Design the pinion that takes drive from a servo motor to a wheel in a greased gear case. Distances run from the motor's mounting face, outward along its shaft.
- Motor shaft: Ø14, from a shoulder at 4 mm to its end at 34 mm. It has a 5 × 5 × 20 key, centred at 20 mm, and an M5 thread in its end; the washer for that screw is Ø18.
- Wheel: 80 teeth, module 1.5, 20° pressure angle, from 54 to 66 mm, axis 82.5 mm away. The pair must reduce 80 to 30.
- A second wheel, Ø102, turns on that same far axis from 37 to 49 mm.
- The case narrows to radius 29 at 70 mm, where it ends.
- The pinion goes in with the motor, through a Ø80 hole.

Peak torque is 15 N m at up to 3,200 rpm, reversing. 1,000 a year.

The wheel lies 20 mm beyond the end of the motor's shaft, so this is a pinion on a long sleeve. It is turned from Ø50 bar in 16MnCr5, hobbed and case hardened.

The ratio fixes 30 teeth, with a Ø48 tip. They are 14 mm wide and overlap the wheel by 1 mm at each end, so a small axial error costs no contact. At peak the tooth force is 15 / 0.0225 = 670 N, and root bending about 100 MPa.

The Ø26 sleeve reaches back to the shaft's shoulder and passes the Ø102 wheel with 18.5 mm to spare. Its Ø14 bore ends 1 mm past the shaft, so the end screw's washer pulls on the pinion and not on the shaft. A Ø20 well leads screw, washer and hex key in from the toothed end. It leaves a 3 mm wall in the sleeve, which sees about 7 MPa of shear.

The part in FreeCAD (millimetres):

```python
"""Roll pinion."""

import math
import FreeCAD as App
import Part
from FreeCAD import Vector

LEAD = 0.6  # lead-in chamfer
BORE_LEAD = 0.3
BACKLASH = 0.03  # off each gear's teeth; their flanks are honed after hardening
KEYS = {14: (5, 5, 3, 20)}  # DIN 6885, by shaft: wide, high, sunk, long


def polar(r, angle):
    return r * math.cos(math.radians(angle)), r * math.sin(math.radians(angle))


def half_tooth(module, teeth, r):
    """Half the angle that a 20 degree involute tooth fills at radius r, in degrees."""
    pitch_r = module * teeth / 2

    def involute(at):
        a = math.acos(min(pitch_r * math.cos(math.radians(20)) / at, 1))
        return math.tan(a) - a

    return math.degrees((math.pi * module / 2 - BACKLASH) / (2 * pitch_r) + involute(pitch_r) - involute(r))


def tooth_outline(module, teeth, z):
    """A spur gear's outline, its teeth drawn on past the blank's rim; one tooth stands on +X."""
    pitch_r = module * teeth / 2
    root, tip = pitch_r - 1.25 * module, pitch_r + 1.1 * module
    foot = max(root, pitch_r * math.cos(math.radians(20)))

    def at(r, side, n):
        return Vector(*polar(r, n * 360 / teeth + side * half_tooth(module, teeth, r)), z)

    edges = []
    for k in range(teeth):
        if foot > root:
            edges.append(Part.LineSegment(at(root, -1, k), at(foot, -1, k)).toShape())
        edges.append(Part.Arc(at(foot, -1, k), at(pitch_r, -1, k), at(tip, -1, k)).toShape())
        edges.append(Part.LineSegment(at(tip, -1, k), at(tip, 1, k)).toShape())
        edges.append(Part.Arc(at(tip, 1, k), at(pitch_r, 1, k), at(foot, 1, k)).toShape())
        if foot > root:
            edges.append(Part.LineSegment(at(foot, 1, k), at(root, 1, k)).toShape())
        edges.append(Part.LineSegment(at(root, 1, k), at(root, -1, (k + 1) % teeth)).toShape())
    return Part.Face(Part.Wire(edges))


# The wrist motor's shaft, toward -Z
SHAFT = 14
REACH = 30  # of the shaft's end
PILOT_HEIGHT = 3
SHOULDER = -PILOT_HEIGHT - 1

WRIST_MOTOR_X = 112
WRIST_GEAR_MODULE = 1.5
WRIST_GEAR_DISTANCE = 82.5
END_WASHER = {14: (5.3, 18, 2)}  # by shaft
PINION_END = SHOULDER - REACH - 1  # where the end washer bears, a little past the motor's shaft

WHEEL_TEETH = 80
WHEEL_X = 166  # along the forearm
PINION_TEETH = round(2 * WRIST_GEAR_DISTANCE / WRIST_GEAR_MODULE) - WHEEL_TEETH
Z0 = WRIST_MOTOR_X - WHEEL_X - 13
Z1 = WRIST_MOTOR_X - WHEEL_X + 1
PINION_HUB = 26

# Blank: outside rising, bore falling, as (r, z)
tip_r = WRIST_GEAR_MODULE * (PINION_TEETH + 2) / 2
hub_r = PINION_HUB / 2
well_r = (END_WASHER[SHAFT][1] + 2) / 2
bore_r = SHAFT / 2
section = [
    (tip_r - LEAD, Z0),
    (tip_r, Z0 + LEAD),
    (tip_r, Z1 - LEAD),
    (tip_r - LEAD, Z1),
    (hub_r, Z1),
    (hub_r, SHOULDER - LEAD),
    (hub_r - LEAD, SHOULDER),
    (bore_r + BORE_LEAD, SHOULDER),
    (bore_r, SHOULDER - BORE_LEAD),
    (bore_r, PINION_END + BORE_LEAD),
    (bore_r + BORE_LEAD, PINION_END),
    (well_r, PINION_END),
    (well_r, Z0 + BORE_LEAD),
    (well_r + BORE_LEAD, Z0),
]
profile = Part.Face(Part.makePolygon([Vector(r, 0, z) for r, z in section + section[:1]]))
# Start the revolution in a tooth gap, so that the seam crosses no tooth
profile.rotate(Vector(0, 0, 0), Vector(0, 0, 1), 180 / PINION_TEETH)
pinion = profile.revolve(Vector(0, 0, 0), Vector(0, 0, 1), 360)

# Teeth
gear = tooth_outline(WRIST_GEAR_MODULE, PINION_TEETH, Z0).extrude(Vector(0, 0, Z1 - Z0))
waste = Part.makeCylinder(2 * tip_r, Z1 - Z0, Vector(0, 0, Z0)).cut(gear)
pinion = pinion.cut(waste)

# The broached slot in the hub, on +X
wide, high, sunk, _ = KEYS[SHAFT]
key_reach = SHAFT / 2 + high - sunk + 0.2
keyway = Part.makeBox(key_reach, wide, SHOULDER - PINION_END, Vector(0, -wide / 2, PINION_END))
pinion = pinion.cut(keyway)

result = pinion.removeSplitter()
Part.show(result)
```
